The signal in our pH electrode comes from a source of about 100 MΩ, so a hand or a mains lead nearby can disturb it. I need an electrical screen round the signal wire, over the length of the glass stem.

The stem has two walls with a dry, ring-shaped room between them. The outer wall's bore is 4.5 mm; the inner tube, which holds the wire and its liquid, is 3 mm outside. Measured from the room's closed bottom, the outer wall ends at 123 mm and the inner tube at 131 mm.

The screen goes in from the open top and reaches the bottom. A thin lead from the cable's braid is soldered to it above the outer wall's mouth, but below the inner tube's end. Epoxy then closes the mouth.

Nothing loads or moves the screen afterwards, and it stays dry at 0 to 60 °C. Each electrode takes one, and we build 20,000 electrodes a year.

The room is only (4.5 − 3) / 2 = 0.75 mm wide, which calls for foil. I use 0.1 mm nickel silver, because it takes solder without plating. It is perforated and blanked flat, then curled into a tube.

The tube is 4.4 mm outside, 0.05 mm clear of the glass all round, and leaves 0.6 mm to the inner tube. It is curled through 345°, so a slit of nearly 0.6 mm stays open. The slit lets the sleeve close up a little if a stem's bore is tight.

At 126 mm long it stands on the room's bottom and shows 3 mm above the outer wall, where the braid's lead is soldered. That is still 5 mm below the inner tube's end.

It carries 204 holes of 0.9 mm in six staggered columns. They remove only about 8% of the foil, so the screen stays nearly closed. The top 22 mm is plain.

The end has no lead-in, so inserting it is handwork.

CAD program (FreeCAD, mm):

```python
"""Shield sleeve. Perforated foil, rolled to line the stem."""

import FreeCAD as App
import Part
from FreeCAD import Vector

SLEEVE_D = 4.4
SLEEVE_T = 0.1
SLEEVE_L = 126
SLEEVE_ARC = 345
DOT_D, DOT_PITCH, DOT_COLUMNS, DOT_ROWS = 0.9, 3, 6, 34
DOTS = [((c + 0.5) * SLEEVE_ARC / DOT_COLUMNS, (r + 1 + c % 2 / 2) * DOT_PITCH) for c in range(DOT_COLUMNS) for r in range(DOT_ROWS)]  # angle, height

outer = SLEEVE_D / 2
inner = outer - SLEEVE_T
profile = Part.Face(Part.makePolygon([
    Vector(inner, 0, 0),
    Vector(inner, 0, SLEEVE_L),
    Vector(outer, 0, SLEEVE_L),
    Vector(outer, 0, 0),
    Vector(inner, 0, 0),
]))
sleeve = profile.revolve(Vector(0, 0, 0), Vector(0, 0, 1), SLEEVE_ARC)

dots = [
    Part.makeCylinder(DOT_D / 2, 1, Vector(outer - 0.5, 0, z), Vector(1, 0, 0)).rotated(Vector(0, 0, 0), Vector(0, 0, 1), angle)
    for angle, z in DOTS
]
sleeve = sleeve.cut(dots)

result = sleeve
Part.show(result)
```
